The upper housing of a mini servo holds the gears' upper ends and mounts the servo. Datum: body centre, heights from its lower seam; body 35.5 × 15 mm.

- Mounting plane at 2.9; 4 mm grommets on 42 × 7.4 mm; 27.5 N sideways pull at height 15.5.
- Deck lips below: 33.4 × 12.9 over all, 1.0 high; they leave the corners free, ending at x −7.1 and 12.5 along the sides and at y ±2.5 across the ends.
- Bearing 6 × 10 × 2.5 at x 6, from 8.9 up, 55 N; the shaft passes out. The horn turns above 12.5.
- Pins: 1.5 mm at x −2.8, ending at 11.05, 60 N; 1.2 mm at x −9.8, ending at 11.1, 30 N.
- Gears: 12.45 across at x 6 up to 5.75; 10.8 at x −2.8 up to 8.7; 11.75 at x −9.8 up to 1.7, its hub to 8.8.
- A lug on the output, 2 mm wide, radius 6.2, heights 5.75 to 8.6, must stop at ±100° from +x, 48 N.
- Four 1.6 mm screws at (±15.6, ±5.4), tips at 6.6.
- Flat label area, 6 × 10 mm.

50,000 yearly.

One glass-filled nylon moulding combines housing, tabs and upper seats, so the gear centres do not depend on a further joint. Walls are about 1.0 mm.

The tabs are 1.9 mm thick. The sideways pull puts about 23 N on each of two grommets, and some 17 MPa at the tab's root.

The bearing's pocket is 9.98 mm wide, with six crush ribs that still grip if it comes out loose. The shoulder above is relieved, so it touches only the outer ring. The pins enter 3.4 mm bosses tied to the bearing seat by a 0.8 mm rib. Two ribs that tie the seat to the side walls also hang down as the ±100° stops.

The screws form their thread in 1.35 mm pilots, which they enter by 5.2 mm, point included. The framed label field is 7.2 × 11.4 mm inside. The mould's gate sits in a dimple there. Its stub stands 0.1 mm above the field and has to be trimmed before the label goes on.

The model, in CadQuery:

```python
"""Top cover. Heights here are from the servo's base: the cover's lower seam is at z = 16.8."""

import math
import cadquery as cq

LENGTH, WIDTH, CORNER_R = 35.5, 15.0, 1.0
COVER_Z = 16.8
TOP_Z = 28.6
WALL, DRAFT = 1.0, 0.6
SCREW_X, SCREW_Y = 15.6, 5.4
SCREW_SPOTS = [(sx * SCREW_X, sy * SCREW_Y) for sx in (-1, 1) for sy in (-1, 1)]
SCREW_CLEAR_D = 1.8
SCREW_PILOT_D = 1.35
POST_R = 1.8
SPAN, TAB_Z, TAB_T, TAB_TIP_W, TAB_ROOT = 48.4, 19.7, 1.9, 14.6, 0.3
MOUNT_X, MOUNT_Y, MOUNT_D, MOUNT_SLOT = 42.0, 7.4, 4.0, 2.6
EAVE_Z, LEDGE_Z, KNEE_X = 25.2, 28.2, 9.5  # the shoulders rise from the eaves to the ledge
STEP_X, STEP_Z = -10.2, 27.5  # the shoulder over the motor ends in a step
PLATEAU_W = 12.6
PLATEAU = [(-16.6, 25.3), (-14.0, TOP_Z), (13.4, TOP_Z), (15.3, 25.9)]
BOSS_D, BOSS_Z, SHAFT_HOLE_D = 12.2, 29.0, 6.3
LABEL_X, LABEL_L, LABEL_RIM, LABEL_Z = -7.4, 8.4, 0.6, 28.75
GATE_D, GATE_DEPTH, GATE_PIP_D = 2.2, 0.2, 0.9
EDGE_R, CREST_R = 0.2, 0.5  # blends: round the shoulders and tabs, and over the plateau's ends
CEILING_Z, PIN_BOSS_D = 27.4, 3.4
PILOT_ZS, STOP_L = (18.2, 24.0), 1.6
SECOND_CENTRES, LAST_CENTRES = 7.0, 8.8
THIRD_Z0, THIRD_Z1 = 22.75, 25.5  # the wheel's faces
OUTPUT_X = 6.0
CENTRE_X = OUTPUT_X - LAST_CENTRES
SECOND_X = CENTRE_X - SECOND_CENTRES
TRAVEL, OVERRUN = 90, 10  # each way from neutral, and on to the stops; from full speed the motor brakes in 5 degrees
END_PLAY = 0.1
# Pins: x, d, length, foot, gear_top
CENTRE_PIN = (CENTRE_X, 1.5, 13.5, 14.35, THIRD_Z1)
SECOND_PIN = (SECOND_X, 1.2, 11, 16.9, THIRD_Z1 + END_PLAY)
PIN_PRESS = 0.01
LUG_W = 2.0
UPPER_OUTSIDE, UPPER_WIDTH, UPPER_Z = 10, 2.5, 25.7  # MR106, open
SEAT_PRESS = 0.02
SEAT_RELIEF = 0.15
LEAD_IN = 0.3
CRUSH, CRUSH_R, CRUSH_RIBS = 0.1, 0.3, 6  # ribs that still grip where a seat comes out loose
DECK_RIB = 0.8


def level(z):
    return cq.Workplane("XY", origin=(0, 0, z))


def turned(outline):
    """A solid of revolution about z from (radius, z) corners."""
    return cq.Workplane("XZ").polyline(outline).close().revolve(360, (0, 0), (0, 1))


def bore(d, mouth, floor, lead=LEAD_IN):
    """The room of a hole from its mouth to its floor, with a lead-in."""
    way = math.copysign(lead, floor - mouth)
    return turned([(0, mouth), (d / 2 + lead, mouth), (d / 2, mouth + way), (d / 2, floor), (0, floor)])


def post(d, foot, tip, draft=1):
    """A round boss, d across at its tip."""
    flare = abs(tip - foot) * math.tan(math.radians(draft))
    return turned([(0, foot), (d / 2 + flare, foot), (d / 2, tip), (0, tip)])


def ridge(outline, width, foot_z, crest_r=0):
    """A side outline (x, z) drawn across the case: this wide at foot_z, with draft on both flanks."""
    lean = (BOSS_Z - foot_z) * math.tan(math.radians(DRAFT))
    side = (
        cq.Workplane("XZ", origin=(0, width, 0))
        .polyline([(outline[0][0], foot_z), *outline, (outline[-1][0], foot_z)])
        .close()
        .extrude(2 * width)
    )
    if crest_r:
        side = side.edges("|Y").edges(">Z").fillet(crest_r)
    flanks = (
        cq.Workplane("YZ", origin=(-LENGTH, 0, 0))
        .polyline([(-width / 2, foot_z), (width / 2, foot_z), (width / 2 - lean, BOSS_Z), (lean - width / 2, BOSS_Z)])
        .close()
        .extrude(2 * LENGTH)
    )
    return side.intersect(flanks)


def crush_rib(foot, tip):
    """A round rib along the pull, tapered where the mating part meets it."""
    lead = tip - math.copysign(LEAD_IN, tip - foot)
    return turned([(0, foot), (CRUSH_R, foot), (CRUSH_R, lead), (CRUSH_R - CRUSH, tip), (0, tip)])


def corner_bays(r):
    """A round bay about each case screw, open to its corner."""
    centres = [(x + math.copysign(2, x), y + math.copysign(2, y)) for x, y in SCREW_SPOTS]
    return cq.Sketch().push(centres).rect(2 * r + 4, 2 * r + 4).reset().vertices().fillet(r)


def tab_outline():
    root_x = LENGTH / 2 - CORNER_R
    points = [(-SPAN / 2, -TAB_TIP_W / 2), (-root_x, -WIDTH / 2), (root_x, -WIDTH / 2), (SPAN / 2, -TAB_TIP_W / 2),
              (SPAN / 2, TAB_TIP_W / 2), (root_x, WIDTH / 2), (-root_x, WIDTH / 2), (-SPAN / 2, TAB_TIP_W / 2)]
    return cq.Sketch().polygon(points + points[:1]).vertices("<X or >X").fillet(2 * EDGE_R)


def on_rim(edge):
    """Whether an edge runs round the outside of the shoulders and ledge, not across them."""
    centre = edge.Center()
    return centre.z > EAVE_Z and (abs(centre.x) > LENGTH / 2 - CORNER_R or edge.BoundingBox().ylen < WIDTH / 2)


def cover_skin():
    """The top cover's outside, as one solid."""
    tab_top = TAB_Z + TAB_T
    plan = cq.Sketch().rect(LENGTH, WIDTH).vertices().fillet(CORNER_R)
    skin = level(TAB_Z).placeSketch(plan).extrude(LEDGE_Z - TAB_Z, taper=DRAFT)
    skin = skin.union(level(COVER_Z).placeSketch(plan).extrude(TAB_Z - COVER_Z))
    # Sloping shoulders
    shoulders = (
        cq.Workplane("XZ", origin=(0, WIDTH, 0))
        .moveTo(STEP_X, STEP_Z)
        .radiusArc((-KNEE_X, LEDGE_Z), 0.9)
        .lineTo(-KNEE_X, TOP_Z)
        .lineTo(-LENGTH / 2, TOP_Z)
        .lineTo(-LENGTH / 2, EAVE_Z)
        .close()
        .polyline([(KNEE_X, LEDGE_Z), (LENGTH / 2, EAVE_Z), (LENGTH / 2, TOP_Z), (KNEE_X, TOP_Z)])
        .close()
        .extrude(2 * WIDTH)
    )
    skin = skin.cut(shoulders)
    skin = skin.edges().filter(on_rim).fillet(EDGE_R)
    # Plateau with the bearing's boss, and the framed label field with the gate's dimple
    skin = skin.union(ridge(PLATEAU, PLATEAU_W, EAVE_Z - 1, CREST_R))
    skin = skin.union(ridge([(LABEL_X - LABEL_L / 2, BOSS_Z), (LABEL_X + LABEL_L / 2, BOSS_Z)], PLATEAU_W, EAVE_Z - 1))
    skin = skin.union(post(BOSS_D, TOP_Z, BOSS_Z, 5).translate((OUTPUT_X, 0, 0)))
    label = (LABEL_X, 0, LABEL_Z)
    field = cq.Workplane("XY").box(LABEL_L - 2 * LABEL_RIM, PLATEAU_W - 2 * LABEL_RIM, 1, centered=(True, True, False))
    dimple = turned([(0, -GATE_DEPTH), (GATE_D / 2 - 0.1, -GATE_DEPTH), (GATE_D / 2, 0), (0, 0)])
    skin = skin.cut(field.translate(label)).cut(dimple.translate(label))
    skin = skin.union(post(GATE_PIP_D, -GATE_DEPTH, 0.1, 5).translate(label))
    # Tabs, with a small haunch at the root
    skin = skin.union(level(TAB_Z).placeSketch(tab_outline()).extrude(TAB_T, taper=DRAFT))
    haunch_x, haunch_y = LENGTH / 2 + TAB_ROOT, WIDTH / 2 - CORNER_R / 2
    haunch = (
        cq.Workplane("XZ", origin=(0, haunch_y, 0))
        .polyline([(-haunch_x, tab_top), (haunch_x, tab_top),
                   (haunch_x - 2 * TAB_ROOT, tab_top + 2 * TAB_ROOT), (2 * TAB_ROOT - haunch_x, tab_top + 2 * TAB_ROOT)])
        .close()
        .extrude(2 * haunch_y)
    )
    skin = skin.union(haunch)
    holes = level(TAB_Z).rarray(MOUNT_X, MOUNT_Y, 2, 2).circle(MOUNT_D / 2).extrude(TAB_T, taper=-DRAFT)
    slots = level(TAB_Z).rarray(SPAN, MOUNT_Y, 2, 2).rect(SPAN - MOUNT_X, MOUNT_SLOT).extrude(TAB_T, taper=-DRAFT)
    return skin.cut(holes).cut(slots)


def cover_room():
    """The gear room: it follows shoulders and plateau a wall inside them, and leaves the four screw posts."""
    under = 1.2 * WALL
    room = ridge([(-LENGTH / 2, EAVE_Z - under), (-KNEE_X, STEP_Z - WALL), (-KNEE_X + 1, LEDGE_Z - under),
                  (KNEE_X, LEDGE_Z - under), (LENGTH / 2, EAVE_Z - under)], WIDTH, COVER_Z)
    room = room.union(
        ridge([(PLATEAU[0][0] + WALL, EAVE_Z - WALL), (PLATEAU[1][0] + WALL, CEILING_Z), (PLATEAU[2][0] - WALL, CEILING_Z),
               (PLATEAU[3][0] - WALL, EAVE_Z - WALL / 2)], PLATEAU_W - 2 * WALL, EAVE_Z - 2)
    )
    room = room.intersect(
        level(COVER_Z).rect(LENGTH - 2 * WALL, WIDTH - 2 * WALL).extrude(TOP_Z - COVER_Z, taper=DRAFT)
    )
    room = room.cut(level(TOP_Z).placeSketch(corner_bays(POST_R + 0.1)).extrude(COVER_Z - TOP_Z, taper=DRAFT))
    # Seat of the upper bearing, and the bosses of the pins on a rib
    room = room.cut(post(UPPER_OUTSIDE + 2 * DECK_RIB, TOP_Z, UPPER_Z + END_PLAY).translate((OUTPUT_X, 0, 0)))
    for x, d, length, foot, gear_top in (CENTRE_PIN, SECOND_PIN):
        room = room.cut(post(PIN_BOSS_D, TOP_Z, gear_top + END_PLAY).translate((x, 0, 0)))
    deck_rib = cq.Workplane("XY").box(OUTPUT_X - SECOND_X, DECK_RIB, 3, centered=(False, True, False))
    room = room.cut(deck_rib.translate((SECOND_X, 0, UPPER_Z + 0.4)))
    # Two ribs tie the seat to the walls, and hang down as stops for the output gear's lug
    for side in (-1, 1):
        stop = (
            cq.Workplane("XY")
            .box(2.5, STOP_L, TOP_Z - THIRD_Z0, centered=(False, True, False))
            .translate((UPPER_OUTSIDE / 2 + 0.2, side * (LUG_W + STOP_L) / 2, 0))
            .rotate((0, 0, 0), (0, 0, 1), side * (TRAVEL + OVERRUN))
            .translate((OUTPUT_X, 0, THIRD_Z0))
        )
        room = room.cut(stop)
    return room


seat_z = UPPER_Z + UPPER_WIDTH
output = (OUTPUT_X, 0, 0)
cover = cover_skin().cut(cover_room())
cover = cover.cut(bore(UPPER_OUTSIDE - SEAT_PRESS, UPPER_Z + END_PLAY, seat_z, 0.2).translate(output))
cover = cover.cut(post(UPPER_OUTSIDE - 1.4, seat_z, seat_z + SEAT_RELIEF).translate(output))  # the shoulder bears on the outer ring only
cover = cover.cut(post(SHAFT_HOLE_D, seat_z, BOSS_Z).translate(output))
rib = crush_rib(seat_z, UPPER_Z + END_PLAY + LEAD_IN).translate(((UPPER_OUTSIDE - CRUSH) / 2 + CRUSH_R, 0, 0))
for i in range(CRUSH_RIBS):
    cover = cover.union(rib.rotate((0, 0, 0), (0, 0, 1), i * 360 / CRUSH_RIBS).translate(output))
for x, d, length, foot, gear_top in (CENTRE_PIN, SECOND_PIN):
    cover = cover.cut(bore(d - PIN_PRESS, gear_top + END_PLAY, foot + length + END_PLAY, 0.2).translate((x, 0, 0)))
for x, y in SCREW_SPOTS:
    cover = cover.cut(bore(SCREW_CLEAR_D, COVER_Z, PILOT_ZS[0], 0.15).translate((x, y, 0)))
    cover = cover.cut(bore(SCREW_PILOT_D, *PILOT_ZS, 0.2).translate((x, y, 0)))

result = cover
```
